This piece holds the upper eyes of a robot's left and right shock absorbers at one axle. Two of them, one before and one behind the shocks, form a fork with 22.8 mm between them. There are four in a robot, so 200 a year.

Take the eyes' height on the robot's centre line as the datum. The pins, 7.95 mm thick, sit 84 mm to each side. The frame's steel tube runs through the middle, 50 mm wide with its corners rounded to 4 mm, from 7 below to 18 above the datum, and is what you fix to. The deck lies on top of that tube. Below, the suspension arms rise to about 50 mm under the datum, and the shocks' spring seats, 44 mm across, begin 22 mm from the pins.

At full bump each shock pushes with an estimated 3.4 kN, inward and upward at 34° above the horizontal; each piece takes half. Left and right may be loaded singly. Road water reaches it.

Half of 3.4 kN is 1.7 kN, of which 0.95 kN acts upward, 59 mm outside the tube's face. The piece is therefore a flat arm on each side, deepest at the tube: 40 mm there, tapering to 20 mm at the tip. In 6 mm S355 the upward part gives 0.95 kN x 59 mm / 1,600 mm³ = 35 MPa in bending. The inward part, 1.41 kN, acts 7 mm above the middle of the section at the tube. It adds 1.41 kN x 7 mm / 1,600 mm³ = 6 MPa in bending and 1.41 kN / 240 mm² = 6 MPa in compression. That makes 47 MPa at the upper edge, against a yield strength of 355 MPa. Pressure in the pin hole is 1,700 / (8 x 6) = 35 MPa.

One plate spans both sides. It passes under the tube and up both its flanks to 13 mm above the eyes, which gives weld length on three faces and stays below the deck.

It is laser-cut. The 8.2 mm pin holes are drilled, so that pins through them can line up each pair while it is welded.

The part in CadQuery (millimetres):

```python
"""Shock tower."""

import cadquery as cq

PLATE_T = 6
PLAY = 0.2
SHOCK_TOP = (84, 361)
TOWER_HOLE = 8.2
FRAME_Z = 379
TUBE = 25
TUBE_WIDE = 50


def across_x(corners):
    """The corners, then their mirror images on the -x side."""
    return [*corners, *[(-x, y) for x, y in reversed(corners)]]


# its origin is the height of the shocks' eyes
spine, under = TUBE_WIDE / 2 + PLAY / 2, FRAME_Z - TUBE - SHOCK_TOP[1]
end = SHOCK_TOP[0] + 10

tower = (
    cq.Workplane("XY")
    .polyline(across_x([(spine, under), (spine, 13), (end, 11), (end, -9), (spine + 10, -27)]))
    .close()
    .extrude(PLATE_T)
)

# outer ends, lower corners, then the corners under the frame tube
tower = tower.edges("|Z").edges("<X or >X").fillet(10)
tower = tower.edges("|Z").edges("<Y").fillet(20)
tower = (
    tower.edges("|Z")
    .edges(cq.selectors.BoxSelector((-spine - 1, under - 1, -1), (spine + 1, under + 1, PLATE_T + 1)))
    .fillet(3)
)

tower = (
    tower.faces(">Z")
    .workplane(origin=(0, 0, 0))
    .rarray(2 * SHOCK_TOP[0], 1, 2, 1)
    .hole(TOWER_HOLE)
)

result = tower
```
